Design the mount that holds a geared stepper to an upright frame, so that its pinion meshes with a rack above it. From the reducer's level axis, the frame has M5 threads at ±43 mm sideways and ±20 mm in height, round a window 62 mm wide and 66 mm high through which the pinion passes. The reducer is 57 mm square, with a 38.1 mm pilot, 2 mm long, and M5 threads on a 47.14 mm square. The pinion pushes with up to 480 N sideways and 175 N down, away from the rack. Whoever assembles or repairs the machine must be able to set the mesh by at least 1.5 mm up or down, with the motor in place. 300 a year.

The mesh has to be set by height alone, so the plate slides up and down on the frame and is held sideways. Four slots, 9.5 mm long and 5.5 mm wide, give an M5 screw 2.25 mm each way. Their sides take the 480 N if the clamped joint slips.

I cut the plate from 6 mm 6061-T6 by laser, 104 mm wide and 72 mm high. Only the pilot seat needs accuracy and is bored, to 38.2 mm. The slots stand 43 mm out, where a 10 mm washer clears the reducer's side by 9.5 mm, so a key reaches every screw with the motor on.

The reducer's own screws go in from the frame side. Their heads reach 27.8 mm from the axis and lie in the window, with 5.2 mm left above and below, more than the 2.25 mm of adjustment.

The part in FreeCAD (millimetres):

```python
"""Beam motor plate, drawn lying flat: x is the height on the frame, y runs sideways, and the reducer sits against the face z = 0."""

import FreeCAD as App
import Part
from FreeCAD import Vector

CLEAR = {3: 3.4, 4: 4.5, 5: 5.5, 6: 6.6, 16: 16.5}
LEAD_IN = 0.5
NEMA_HOLES = 47.14
NEMA_PILOT = 38.1
MOTOR_PLATE = (104, 72, 6)
MOTOR_PLATE_HOLES = (86, 40)
MESH_SLOT = 9.5
DOWN = Vector(0, 0, -1)


def corners(dx, dy, at=(0, 0)):
    return [Vector(at[0] + i * dx / 2, at[1] + j * dy / 2, 0) for i in (-1, 1) for j in (-1, 1)]


NEMA_POINTS = corners(NEMA_HOLES, NEMA_HOLES)


def holes(points, way, d, depth):
    """Holes from points on a face that looks that way."""
    return [Part.makeCylinder(d / 2, depth, p, way * -1) for p in points]


def lead_in(points, way, d, size=LEAD_IN):
    return [Part.makeCone(d / 2 + size, d / 2, size, p, way * -1) for p in points]


def seats(points, way, d, depth):
    """Reamed or bored holes with a lead-in."""
    return holes(points, way, d, depth) + lead_in(points, way, d)


def slot(length, width, depth):
    """Slot along x, centred on the origin, from z = 0 up."""
    r = width / 2
    a = length / 2 - r
    outline = [
        Part.LineSegment(Vector(-a, -r, 0), Vector(a, -r, 0)),
        Part.Arc(Vector(a, -r, 0), Vector(a + r, 0, 0), Vector(a, r, 0)),
        Part.LineSegment(Vector(a, r, 0), Vector(-a, r, 0)),
        Part.Arc(Vector(-a, r, 0), Vector(-a - r, 0, 0), Vector(-a, -r, 0)),
    ]
    wire = Part.Wire([c.toShape() for c in outline])
    return Part.Face(wire).extrude(Vector(0, 0, depth))


width, height, t = MOTOR_PLATE
plate = Part.makeBox(height, width, t, Vector(-height / 2, -width / 2, 0))
plate = plate.makeFillet(5, [e for e in plate.Edges if e.BoundBox.ZLength > t / 2])

mesh_slot = slot(MESH_SLOT, CLEAR[5], t)
cuts = [mesh_slot.translated(p) for p in corners(*MOTOR_PLATE_HOLES[::-1])]
cuts += seats([Vector(0, 0, 0)], DOWN, NEMA_PILOT + 0.1, t)
cuts += holes(NEMA_POINTS, DOWN, CLEAR[5], t)
for tool in cuts:
    plate = plate.cut(tool)

result = plate.removeSplitter()
Part.show(result)
```
